An upright wall in a breaker's welded mechanism box, right of the spring-charging drive. Places are y/z in mm, from the truck beam's front face and the floor.

- Skins, 3 thick, inner faces: front y 12.5, floor z 53, apron y 393, deck z 117, then 216/117, 161/271.5, roof z 488. Slots for tabs, 4.2 wide: in the floor 30.4 long, middles at y 75 and 220; in the back wall 31 long, middle at z 380.
- Bearing housings: 50 at 141/176, carrying 3.6 kN; 44 at 78/315.
- Shafts: 16 at 234/86; 10 at 60/412; 18 bushes at 45/252, 147/273.
- Screws: M6 21/147.7, 71/147.7, 46/219.7; M5 95/470; M4 36.4/291; M3 59/455, 49/433, adjustable by 1.5 along y.
- Pressed pins, 4: 81/388.7, 73/419.
- Cable grommet, 30: 142/464.
- Motor: hand access round 52/101.
- Drive rod: 62 diameter, upright, axis at y 307 and 31 beside the wall's middle; it sinks to z 117.
- Shafts run through several walls in line. 800 a year.

This wall carries shafts that also run through other walls, in a box that warps as it is welded. So it is laser cut from 4 mm S235, welded in and powder coated with the frame, and the holes for rocker shaft and bushes are reamed in line after welding and coating. Cut at their finished 16 and 18 mm, they would leave the reamer nothing to cut, so the laser cuts them at 15 and 17 mm. The 10 mm shaft runs through several walls too, and a hole cut at 10.2 mm would leave 0.2 mm of play, which warp or a coat of 0.1 mm all round takes up. So that hole is cut at 9.2 mm, and reamed in line to 10.2 mm after coating. The designers of the other walls and lugs that carry these shafts are asked to leave the same 1 mm for the reamer.

Two tabs in the floor and one in the back wall, each 30 mm long, place the plate before it is welded.

The holes for the bearing housings are 0.2 mm larger than the housings. The main one passes its load on at 3.6 kN / (50 x 4 mm²) = 18 MPa. The M3 screws get slots, 3.4 mm wide, that allow the 1.5 mm of setting each way.

The drive rod reaches 31 mm from its axis, as far as the middle of the plate, and sinks to the plate's upper edge. A relief 60 mm wide and 8 mm deep keeps them apart. The opening below it stops at z = 98, which leaves a strip 11 mm high.

A hole of 56 x 65 mm at the motor would let in fingers but no hand, which needs about 100 x 55 mm. So the hole is 100 x 65 mm, and the 16 mm web behind it starts at y = 130, which puts it under the main bearing.

The model, in build123d, has the shaft holes as the laser cuts them, before reaming.

```python
"""Partition D."""

import math
from build123d import *

def arm(centre, length, angle):
    return centre[0] + length * math.cos(math.radians(angle)), centre[1] + length * math.sin(math.radians(angle))


def heading(start, end):
    return math.degrees(math.atan2(end[1] - start[1], end[0] - start[0])) % 360


O = (0, 0)
RIGHT = (1, 0, 0)
BACK = (0, 1, 0)
UP = (0, 0, 1)
RAMP_X = 36.7
SKIN, PLATE = 3, 4
FLOOR_Z, DECK_Z, SHOULDER_Z, FRAME_TOP = 50, 120, 272, 491
LIP_Y, WALL_Y, KNEE_Y, APRON_Y = 9.5, 164, 218, 396
WALL_PATH = [(APRON_Y, FLOOR_Z), (APRON_Y, DECK_Z), (KNEE_Y, DECK_Z), (WALL_Y, SHOULDER_Z), (WALL_Y, FRAME_TOP), (11, FRAME_TOP)]
FLOOR_TABS, WALL_TAB, TAB_W = (75, 220), 380, 30  # locate the partitions for welding
ROD_RELIEF_W, ROD_RELIEF_DEPTH = 60, 8  # in the partitions under the outer drive rods
HAND_HOLES = [(30, 86, 70, 160), (78, 143, 295, 430), (30, 130, 70, 135)]  # this wall has only the last, beside the motor
LOOM_HOLE, LOOM_HOLE_D = (142, 464), 30
EARTH_SCREW = (95, 470)
POLE_Y = 307
MAIN, ROCKER, ROCKER_BORE = (141, 176), (234, 86), 16
ROD_T = 3
CAM = (78, 315)
CHARGED = 190
FOLLOWER = (147, 273)
MOTOR_SHAFT = (46, 174.7)
WORM_BOX_SCREWS = [(-25, -27), (25, -27), (0, 45)]
RELEASE_BAR = arm(CAM, 48, 400 - CHARGED)  # the M4 screw
BUSH_D = 18
REAMING = 1  # left on the diameter of the shaft holes, which are reamed in line after coating
CLOSE_SHAFT = (45, 252)
HALF_SHAFT = (62, 255)
PADDLE_T = 2
SHAFT_FLAT = 6
RETURN_SPRING_LENGTH = 38
LOOP_ON_PIN = 2.4
LOOP_ON_WEB = 1.1
CLOSED_LOCK_X = 41.8
CLOSED_LOCK_EAR = (85, 166)
TRUCK_LOCK_X = RAMP_X - ROD_T / 2
TRUCK_LOCK_EAR = (62, 140)
FLAG_SHAFT = (60, 412)
FLAG_SHAFT_D = 10
FLAG_SHELF = (-14.8, 11.2)
SHELF_WALL = 2
LIMIT_SWITCH = (54, 444)
LIMIT_SWITCH_SCREWS, LIMIT_SETTING = [(5, 11), (-5, -11)], 1.5  # slots set the switches to stop the motor past dead centre
RETURN_SPRINGS = [
    (-57, (HALF_SHAFT[0] - SHAFT_FLAT + LOOP_ON_WEB, 272), 180),
    (57, (CLOSE_SHAFT[0] - SHAFT_FLAT - PADDLE_T - LOOP_ON_WEB, 237), 0),
    (171, (FLAG_SHAFT[0] + 21, FLAG_SHAFT[1] + FLAG_SHELF[1] + LOOP_ON_WEB), 270),
    *((x - 4.5, (y, z + LOOP_ON_PIN), 270) for x, (y, z) in ((CLOSED_LOCK_X, CLOSED_LOCK_EAR), (TRUCK_LOCK_X, TRUCK_LOCK_EAR))),
]
SPRING_ANCHORS = [arm(end, RETURN_SPRING_LENGTH - LOOP_ON_PIN, way) for _, end, way in RETURN_SPRINGS]
FLAG_STOP = (FLAG_SHAFT[0] + 13, FLAG_SHAFT[1] + FLAG_SHELF[1] - SHELF_WALL - 2.2)  # a pressed pin


def corner(before, here, after):
    """Start, middle and end of the arc that rounds a corner (u, v, radius)."""
    a, b, c = (Vector(*p[:2]) for p in (before, here, after))
    back, on = (a - b).normalized(), (c - b).normalized()
    half = math.radians(back.get_angle(on)) / 2
    reach = here[2] / math.tan(half)
    return [b + back * reach, b + (back + on).normalized() * (here[2] / math.sin(half) - here[2]), b + on * reach]


def outline(*points):
    """A closed outline; a third number rounds that corner."""
    corners = [corner(points[k - 1], p, points[(k + 1) % len(points)]) if len(p) > 2 and p[2] else [Vector(*p[:2])] for k, p in enumerate(points)]
    with BuildSketch() as sketch:
        with BuildLine():
            for here, following in zip(corners, corners[1:] + corners[:1]):
                if len(here) == 3:
                    ThreePointArc(*here)
                if (following[0] - here[-1]).length > 1e-6:
                    Line(here[-1], following[0])
        make_face()
    return sketch.sketch


def rect(u0, u1, v0, v1, r=0):
    return outline((u0, v0, r), (u1, v0, r), (u1, v1, r), (u0, v1, r))


def window(centre, wide, high, r=0):
    return rect(centre[0] - wide / 2, centre[0] + wide / 2, centre[1] - high / 2, centre[1] + high / 2, r)


def lever(*eyes):
    """The outline round eyes (u, v, radius), listed anticlockwise."""
    pairs = list(zip(eyes, eyes[1:] + eyes[:1]))
    normals = [heading(a, b) - math.degrees(math.acos((a[2] - b[2]) / math.dist(a[:2], b[:2]))) for a, b in pairs]
    with BuildSketch() as sketch:
        with BuildLine():
            for k, (a, b) in enumerate(pairs):
                CenterArc(a[:2], a[2], normals[k - 1], (normals[k] - normals[k - 1]) % 360)
                Line(arm(a, a[2], normals[k]), arm(b, b[2], normals[k]))
        make_face()
    return sketch.sketch


def sheet_faces(path, t, r):
    """Both faces of a sheet that lies on the left of the path, with the radii of its bends."""
    near, far = [], []
    for k, p in enumerate(path):
        into, out = heading(*path[max(k - 1, 0):][:2]), heading(*path[min(k, len(path) - 2):][:2])
        bend = (out - into + 180) % 360 - 180
        near.append((*p, bend and r + t * (bend > 0)))
        far.append((*arm(p, t / math.cos(math.radians(bend / 2)), into + bend / 2 + 90), bend and r + t * (bend < 0)))
    return near, far


SKETCH_PLANES = {"X": (Plane.YZ, RIGHT), "Y": (Plane.XZ, BACK), "Z": (Plane.XY, UP)}


def pad(axis, sketch, start, end, mode=Mode.ADD):
    plane, way = SKETCH_PLANES[axis]
    extrude(Pos(Vector(way) * min(start, end)) * (plane * sketch), abs(end - start), dir=way, mode=mode)


def cut(axis, sketch, start, end):
    pad(axis, sketch, start, end, Mode.SUBTRACT)


def boss(axis, d, start, end, spots=(O,), mode=Mode.ADD):
    with BuildSketch() as circles:
        with Locations(*spots):
            Circle(d / 2)
    pad(axis, circles.sketch, start, end, mode)


def drill(axis, d, start, end, spots=(O,)):
    boss(axis, d, start, end, spots, Mode.SUBTRACT)


def around(centre, spots):
    return [(centre[0] + u, centre[1] + v) for u, v in spots]


def frame_profile():
    """The wall's outline, inside the skins."""
    inside, floor, front = sheet_faces(WALL_PATH, SKIN, SKIN)[1], FLOOR_Z + SKIN, LIP_Y + SKIN
    return outline((front, floor + 4), (front + 4, floor), (APRON_Y - SKIN, floor), *inside[1:-1], (front, FRAME_TOP - SKIN))


def frame_plate(*holes, windows=()):
    with BuildPart() as plate:
        pad("X", frame_profile(), -PLATE / 2, PLATE / 2)
        for d, spots in holes:
            drill("X", d, -PLATE, PLATE, spots)
        for opening in windows:
            cut("X", opening, -PLATE, PLATE)
    return plate.part


def partition(*holes, hand_holes=(), under_pole=False):
    windows = [outline((146, 66, 10), (206, 66, 10), (206, 100, 10), (192, 136, 10), (146, 136, 10)), *(rect(*opening, 10) for opening in ((262, 378, 64, 106 - ROD_RELIEF_DEPTH * under_pole), *hand_holes))]
    if under_pole:
        windows.append(window((POLE_Y, DECK_Z - SKIN), ROD_RELIEF_W, 2 * ROD_RELIEF_DEPTH, 6))
    with BuildPart() as plate:
        add(frame_plate((50.2, [MAIN]), (ROCKER_BORE - REAMING, [ROCKER]), (LOOM_HOLE_D, [LOOM_HOLE]), *holes, windows=windows))
        for tab in (*(window((y, FLOOR_Z + SKIN), TAB_W, 2 * SKIN) for y in FLOOR_TABS), window((WALL_Y - SKIN, WALL_TAB), 2 * SKIN, TAB_W)):
            pad("X", tab, -PLATE / 2, PLATE / 2)
    return plate.part


shafts = (44.2, [CAM]), (BUSH_D - REAMING, [CLOSE_SHAFT, FOLLOWER]), (FLAG_SHAFT_D + 0.2 - REAMING, [FLAG_SHAFT])
with BuildPart() as plate:
    add(partition(*shafts, (6.6, around(MOTOR_SHAFT, WORM_BOX_SCREWS)), (4.5, [RELEASE_BAR]), (4, [SPRING_ANCHORS[2], FLAG_STOP]), (5, [EARTH_SCREW]), hand_holes=HAND_HOLES[2:], under_pole=True))
    for y, z in around(LIMIT_SWITCH, LIMIT_SWITCH_SCREWS):
        cut("X", lever((y - LIMIT_SETTING, z, 1.7), (y + LIMIT_SETTING, z, 1.7)), -PLATE, PLATE)

result = plate.part
```
